Learners tend to tighten every nut as far as it goes. In a robot claw that would lock the linkage, so each pivot needs a part that takes the clamping force and lets the link turn.
- An M3 screw passes through it and clamps it between two flat faces.
- An anodised aluminium link, 3 mm thick, turns on it by a reamed 4.5 mm eye. With the nut fully tight, the link must still move freely between the faces.
- Sideways play should be small, as it adds up at the fingertips.
- Load: up to 150 N across the pivot, in slow swings of less than 70 degrees.
- It runs dry, indoors, and is replaced by hand.
- Eleven in each claw, 22,000 a year.

The screw's clamping force has to bypass the link, so the bush must be slightly longer than the link is thick. At 3.2 mm it leaves 0.1 mm on each face: free to turn, with little room to tilt.

Outside it is 4.45 mm, 0.05 under the eye. The bore is 3.05 mm, close on the M3 screw, because slack there would reach the fingertips as well. That leaves a wall of 0.7 mm.

I choose C360 brass. It runs dry against anodised aluminium without seizing, and it cuts cleanly, which counts at 22,000 a year. Each bush is turned, drilled and parted from bar in one chucking, so bore and outside are concentric. One end has a 0.1 mm chamfer to help it into the eye.

Pressure on the bush is 150 / (4.45 x 3) = 11 MPa, light for slow, short swings.

The clamp loads it far harder. At 1.2 N m, about full torque for an M3 screw of class 8.8, the screw pulls some 1.2 / (0.2 x 0.003) = 2000 N. On the bush's section of 8.25 mm² that is 240 MPa. Half-hard C360 yields at about 310 MPa and soft C360 at about 125, so the bar must be half-hard. A learner who leans on a long key or nut spanner can pass 1.5 N m, and even half-hard brass then starts to squash and may bind in the eye. So the kit needs a key and a nut spanner with arms of only 20 mm, on which 1.2 N m already takes a push of 60 N, and 1.2 N m as the stated limit.

The model, in build123d:

```python
"""Pivot bush."""

from build123d import *

M3_CLOSE = 3.05  # drilled, where a screw places what it holds
PLATE = 3
PLAY = 0.1  # between plates that turn on each other
PIVOT_D = 4.5  # the reamed eyes of cranks and links
BUSH_D, BUSH_L, BUSH_EDGE = PIVOT_D - 0.05, PLATE + 2 * PLAY, 0.1  # each pivot screw clamps a bush, on which the eye turns
LOW = (Align.CENTER, Align.CENTER, Align.MIN)

with BuildPart() as bush:
    Cylinder(BUSH_D / 2, BUSH_L, align=LOW)
    chamfer(bush.edges().group_by(Axis.Z)[-1], BUSH_EDGE)
    Hole(M3_CLOSE / 2)

result = bush.part
```
